Each of the two tail fins on a toy robot is posed by hand and must stay where it is put; this piece lets it rise about a 4.8 mm pin, which grips a drilled hole with about 5 N by four sprung ribs, 4.98 mm across, and roll about an axis square to that pin. Along the roll axis, measured from the pin's axis, the fin's tubular arm, 7.2 mm across, begins at 7.6 mm and has a blind round bore of 4.85 mm that ends at 15.4 mm, its last 1.5 mm narrower where the drill's point stops and leaves the 4.25 mm that was sintered. Neighbours on the pin leave 8.2 mm of width, and the floor may push on the fin with the robot's whole weight of 11 N, when the joint should turn and not break; two are needed a year.

Both motions are friction joints. A hub 7.4 mm across and 7.8 mm wide turns on the pin. Its 4.85 mm hole clears the pin's body, so only the ribs hold the pose. From it a neck of 7.2 mm runs out to 7.5 mm, 0.1 mm short of the arm, and carries an axle end 6.3 mm long.

That end has a cross section, so it touches the round bore only by its four tips. They measure 4.98 mm over the top against a bore of 4.85 mm: tight enough to hold a pose, yet free to roll at any angle. The last 0.4 mm tapers as a lead-in, and the tip stops 0.1 mm ahead of the narrow part of the bore. An axle end of 7.6 mm, which should reach to 0.3 mm above the bore's floor, would not get there: even with a taper of 1.3 mm it measures 4.92 mm over the tips where the bore narrows to 4.25 mm, and jams about 1 mm short.

The piece is sintered from PA12. Its scatter exceeds this grip, so the pin hole is drilled and the tips are milled to size.

The part in OpenSCAD (millimetres):

```openscad
// Fin base.

$fn = 96;

M = 8;
THICK = 7.8;  // the hub along its hole
WIDE = 7.4;  // and across it
HOLE = 4.9;
RECESS = 6.2;
RECESS_DEEP = 0.95;
SPRING_BACK = 0.05;  // nylon closes by up to this behind a drill
BORE = HOLE - SPRING_BACK;  // a drilled hole is drawn at this, its low limit; it is gauged +0.1 / 0
LEDGE = 5.5;  // a recess narrows to a flat floor of this size, which leaves the wall that sintered powder needs
ARM = 1.84;
PIN = 4.98;
TUBE = 7.2;
LEG = 11.9;
DRILL_POINT = 1.5;  // so much of a blind round hole is left as sintered by the drill's point, and an axle end stops ahead of it
LEAD_IN = 0.4;
SEAM = 0.25;
SEAT = THICK / 2 - RECESS_DEEP;  // from the middle of a hole to the floor of its recess
FIN_ROOT = 19.5;

// The recess at the top of a hole: the floor that collar and lips bear on, and a lead-in.
module mouth() {
    translate([0, 0, SEAT])
        cylinder(r1 = LEDGE / 2, r2 = RECESS / 2, h = M / 2 + 0.2 - SEAT);
}

// A round hole with both recesses.
module pin_hole() {
    cylinder(d = BORE, h = M + 0.4, center = true);
    mouth();
    mirror([0, 0, 1]) mouth();
}

// An axle end on z = 0, with a lead-in on its tips and flanks. With tips = PIN it grips in a round hole.
module stud(long, tips) {
    intersection() {
        for (a = [0, 90])
            rotate([90, 0, a])
                linear_extrude(M, center = true)
                    polygon([
                        [ARM / 2, -0.5], [ARM / 2, long - 0.6], [ARM / 2 - 0.3, long],
                        [-ARM / 2 + 0.3, long], [-ARM / 2, long - 0.6], [-ARM / 2, -0.5]
                    ]);
        rotate_extrude()
            polygon([
                [0, -1], [tips / 2, -1], [tips / 2, long - LEAD_IN],
                [tips / 2 - LEAD_IN, long], [0, long]
            ]);
    }
}

module tube(long) {
    rotate_extrude()
        polygon([
            [0, 0], [TUBE / 2, 0], [TUBE / 2, long - SEAM],
            [TUBE / 2 - SEAM, long], [0, long]
        ]);
}

FIN_SHOULDER = FIN_ROOT - LEG - 0.1;
FIN_STUD = THICK - DRILL_POINT;

difference() {
    union() {
        cylinder(d = WIDE, h = THICK, center = true);
        rotate([0, 90, 0]) {
            tube(FIN_SHOULDER);
            translate([0, 0, FIN_SHOULDER]) stud(FIN_STUD, PIN);
        }
    }
    pin_hole();
}
```
